Along each side of a gripper runs a 20 mm shaft that swings a rail through 90°. Three hangers a side carry it, 2,400 a year in all.

The hanger fixes to the outer face of an aluminium beam, 80 mm high. The beam has two T-slots for M8 nuts, 20 and 60 mm below its top edge. The shaft's axis lies 30 mm out from that face and 130 mm below the top edge, which is 50 mm below the beam. It turns in a bronze bush, 24 mm outside and 30 long. On the end hangers a swing arm begins 20.5 mm from the hanger's middle. Allow for 1 kN across the shaft in any direction. Mass on the gripper costs payload, and the place is dusty.

The shaft hangs out and down from the beam, so the hanger is a bracket in bending. I mill it from a 6061-T6 block, 40 mm long, which stays 0.5 mm short of the swing arm. One outline and one bore make nearly all of it.

A wall 14 mm thick lies on the beam, with two 9 mm holes for screws into the slots. Below the beam it grows through a 20 mm hollow radius into a round of 23 mm radius about the shaft. That leaves 11 mm round the 24 mm bore. The bore goes right through, so it can be finished from one side, and the bush is pressed in.

The weakest place is the wall at the lower screw hole. 1 kN pushing sideways, 70 mm below it, bends a section of 31 × 14 mm with 70 N m, or 69 MPa. The alloy bears that easily. Paint finishes it.

The part in CadQuery (millimetres):

```python
"""Shaft hanger.

x is outward from the gripper's middle plane, y is up and z runs along the shaft. The beam's outer face lies at x = 170 and its top edge at y = -15.
"""

import math
import cadquery as cq

LEAD_IN = 0.8
CLEAR = {3: 3.4, 4: 4.5, 5: 5.5, 6: 6.6, 8: 9, 10: 11, 12: 13.5, 16: 17.5, 20: 22, 24: 26}
BEAM_W = 150
BEAM_Z = -55
BEAM = (40, 80)
BEAM_OUT = BEAM_W + BEAM[0] / 2
BEAM_TOP = BEAM_Z + BEAM[1] / 2
BEAM_UNDER = BEAM_Z - BEAM[1] / 2
SLOTS_Z = (BEAM_Z + 20, BEAM_Z - 20)
SWING_W = 200
SWING_Z = -145
SWING_BUSH = (24, 30)
HANGER_L = 40
HANGER_WALL = 14

BOSS_R = 23
HOLLOW_R = 20
outer = BEAM_OUT + HANGER_WALL
top = BEAM_TOP - 5
bottom = SWING_Z - BOSS_R

# The straight flank that touches both the boss and the hollow
dx, dy = outer + HOLLOW_R - SWING_W, BEAM_UNDER - SWING_Z
out = math.atan2(dy, dx) - math.acos((BOSS_R + HOLLOW_R) / math.hypot(dx, dy))
boss_end = (SWING_W + BOSS_R * math.cos(out), SWING_Z + BOSS_R * math.sin(out))
hollow_start = (outer + HOLLOW_R - HOLLOW_R * math.cos(out), BEAM_UNDER - HOLLOW_R * math.sin(out))

blank = (
    cq.Workplane("XY")
    .moveTo(BEAM_OUT, top - 2)
    .lineTo(BEAM_OUT, bottom + 8)
    .tangentArcPoint((BEAM_OUT + 8, bottom), relative=False)
    .lineTo(SWING_W, bottom)
    .tangentArcPoint(boss_end, relative=False)
    .lineTo(*hollow_start)
    .tangentArcPoint((outer, BEAM_UNDER), relative=False)
    .lineTo(outer, top - 2)
    .tangentArcPoint((outer - 2, top), relative=False)
    .lineTo(BEAM_OUT + 2, top)
    .tangentArcPoint((BEAM_OUT, top - 2), relative=False)
    .close()
    .extrude(HANGER_L)
)

# A fitting bore with a lead-in
hanger = (
    blank.faces(">Z")
    .workplane(origin=(SWING_W, SWING_Z, HANGER_L))
    .cskHole(SWING_BUSH[0], SWING_BUSH[0] + 2 * LEAD_IN, 90)
)

bolt_holes = (
    cq.Workplane("YZ", origin=(BEAM_OUT, 0, HANGER_L / 2))
    .pushPoints([(z, 0) for z in SLOTS_Z])
    .circle(CLEAR[8] / 2)
    .extrude(HANGER_WALL)
)

result = hanger.cut(bolt_holes)
```
